When our survey aircraft lands under its parachute, a foam skid beneath the belly crushes at about 400 N. We need the piece inside the fuselage that carries this load to two frames.

Measure y aft from the front frame's rear face and z up from the belly datum. The rear frame's front face is at y 165. Both frames are 3 mm thick and have slots 3.2 mm wide: z 13.9 to 26.1 in front, z 21.9 to 34.1 behind. The lined skin under the piece rises in a shallow curve from about z 7 in front to z 15.5 at the rear. The skid pushes up between y 71 and 159, with its middle at y 115. Space is free up to z 55. The piece stays in the aircraft for life. 120 a year.

This is a short beam with its load aft of the middle, so I make it deepest there. I laser-cut it from 3 mm birch plywood, which fits the frames' slots and needs no tooling. The lower edge follows the lined skin, so the skid's push arrives along the foot and not at one point.

The top rises from z 26 in front to z 40 over the skid's middle and falls to z 36 at the rear frame. With 400 N spread over the sole, the front frame takes 121 N and the worst moment is about 10 N m, near y 98. The beam is some 26 mm deep there: 30 MPa, against the 50 or so that I allow for birch plywood. A beam with a straight top at z 26 would be about 14 mm deep at that place and see more than three times the stress.

A tab at each end, 3 mm long and 12 mm high, goes through the frame and is bonded.

The model, in CadQuery:

```python
"""Skid bearer. Over a centre skid, between two frames of the parachute bay.
Drawn flat: its x counts from the aircraft's nose and is the brief's y plus 593; its y is the brief's z."""

import math
import cadquery as cq

WALL = 1.0
DRAFT = 0.026  # lean of a half shell's wall at its parting
PLY = 3
PLAY = 0.1  # each side of a tab in its slot
LAY = 0.18  # glue line under the strip that lines the skin
STRIP = (24, 0.4)
HULL = [  # y, half width, belly, back, fullness
    (0, 3, 66, 72, 2), (2, 6.5, 63, 75, 2), (6, 11, 59, 79, 2), (16, 18, 52, 86, 2), (45, 39, 36, 104, 2.05), (90, 64, 19, 126, 2.15),
    (160, 84, 7, 147, 2.3), (260, 98, 1, 159, 2.5), (413, 107, 0, 165, 2.5), (580, 106, 3, 166, 2.5), (740, 96, 10, 157, 2.5),
    (900, 78, 22, 143, 2.5), (1000, 65, 34, 132, 2.5), (1110, 51, 50, 121, 2.5), (1200, 34, 59, 113, 2.5), (1272, 14, 62, 105, 2.5)]
CENTRE_SKID = (636, 664, 752, 762)
CENTRE_SKID_X = 30
BAY_Y = (593, 899)
BAY_FRAME_Y = 758
BEARER_TABS = ((14, 26), (22, 34))


def row_at(rows, s):
    """The row at s, on smooth curves through the rows that never overshoot them."""
    rates = [[(v - u) / (b[0] - a[0]) for u, v in zip(a, b)] for a, b in zip(rows, rows[1:])]
    slopes = [rates[0], *([2 * p * q / (p + q) if p * q > 0 else 0 for p, q in zip(a, b)] for a, b in zip(rates, rates[1:])), rates[-1]]
    k = max(0, min(len(rows) - 2, sum(r[0] <= s for r in rows) - 1))
    h = rows[k + 1][0] - rows[k][0]
    t = (s - rows[k][0]) / h
    return [(1 + 2 * t) * (1 - t) ** 2 * a + t * (1 - t) ** 2 * h * p + t * t * (3 - 2 * t) * b + t * t * (t - 1) * h * q
            for a, b, p, q in zip(rows[k], rows[k + 1], slopes[k], slopes[k + 1])]


def girth(rows, y, wall=0.0):
    """Half width, bottom, top and fullness at y, inside a wall."""
    (_, w, z0, z1, n), a, b = row_at(rows, y), row_at(rows, y - 0.5), row_at(rows, y + 0.5)
    slant = [math.hypot(1, q - p) for p, q in zip(a, b)]
    return w - wall * slant[1], z0 + wall * slant[2], z1 - wall * slant[3], n


def hull_top(x, y, wall=0.0):
    w, z0, z1, n = girth(HULL, y, wall)
    return (z0 + z1) / 2 + ((z1 - z0) / 2 - DRAFT * abs(x)) * (1 - abs(x / w) ** n) ** (1 / n)


def hull_foot(x, y, wall=0.0):
    return sum(girth(HULL, y, wall)[1:3]) - hull_top(x, y, wall)


y0, y1, (front, rear) = BAY_Y[0], BAY_FRAME_Y, BEARER_TABS
foot = [(y, hull_foot(CENTRE_SKID_X + PLY / 2, y, WALL + LAY + STRIP[1] + PLAY)) for y in (y0 + (y1 - y0) * k / 4 for k in range(5))]

bearer = (
    cq.Workplane("XY")
    .spline(foot, parameters=list(range(len(foot))))
    .lineTo(y1, rear[1] + 2)
    .lineTo(sum(CENTRE_SKID[1:3]) / 2, rear[1] + 6)
    .lineTo(y0, front[1])
    .close()
    .extrude(PLY)
)
for y, (z0, z1) in ((y0 - PLY, front), (y1, rear)):
    tab = cq.Workplane("XY").box(PLY, z1 - z0, PLY, centered=False).translate((y, z0, 0))
    bearer = bearer.union(tab)

result = bearer
```
